Four buffers limit the loader's cross slide and its lifting arm, two on each, and one common holder should serve them all. It sits on a flat steel wall 7.94 mm thick. The buffer's axis is 20 mm from that wall. Under the cross slide there are only 45 mm between the wall and the plate it passes over.

Each buffer is 140 mm long, threaded M25 × 1.5 over its rear 105 mm. Two must stand 100 mm out of the holder and two only 45 mm. There is free space behind. The hardest crash brings about 250 J over 24 mm. The holder travels with the machine, so it must not shake loose. That makes 160 pieces a year.

One piece has to suit two settings. A buffer standing 45 mm out has 95 mm left behind the front face, so a blind hole would need a very long block. I thread the hole right through instead. At 90 mm long, the block lets that buffer's tail show by 5 mm, while the other setting still has 40 mm of thread engaged.

The height is 38 mm, which passes the plate below with 7 mm to spare. It leaves 5.5 mm of steel over the thread. The width of 40 mm leaves 7.5 mm on each side.

The mean force is 250/0.024 = 10.4 kN. The block is welded on with 4 mm fillets along both flanks, whose throats are 2.8 mm. The force shears them with 10,400 / (2 × 90 × 2.8) = 21 MPa. It also acts 20 mm off the wall, and this moment of 208 Nm adds 208,000 / (2 × 2.8 × 90² / 6) = 28 MPa at their ends. Together that is √(21² + 28²) = 35 MPa, which fillets on S235 bear easily, and the block can't work loose. Bright S235 square bar of 40 mm is sawn to length, milled down to 38 mm on one side, drilled and tapped. The thread is cut before welding, because afterwards the wall runs on only 20 mm from its axis, too close for a machine's chuck or a tap wrench. Once the block is welded on, a hand tap on a slim extension clears whatever the heat has pulled.

The model, in CadQuery:

```python
"""Short stop block."""

import cadquery as cq

STOP_SECTION = (40, 38)
SHORT_STOP_L = 90
BUFFER_UP = 20
BUFFER_D = 25

result = (
    cq.Workplane("XY")
    .box(SHORT_STOP_L, *STOP_SECTION, centered=(False, True, False))
    .translate((-SHORT_STOP_L, 0, 0))
    .cut(cq.Workplane("YZ").center(0, BUFFER_UP).circle(BUFFER_D / 2).extrude(-SHORT_STOP_L))
)
```
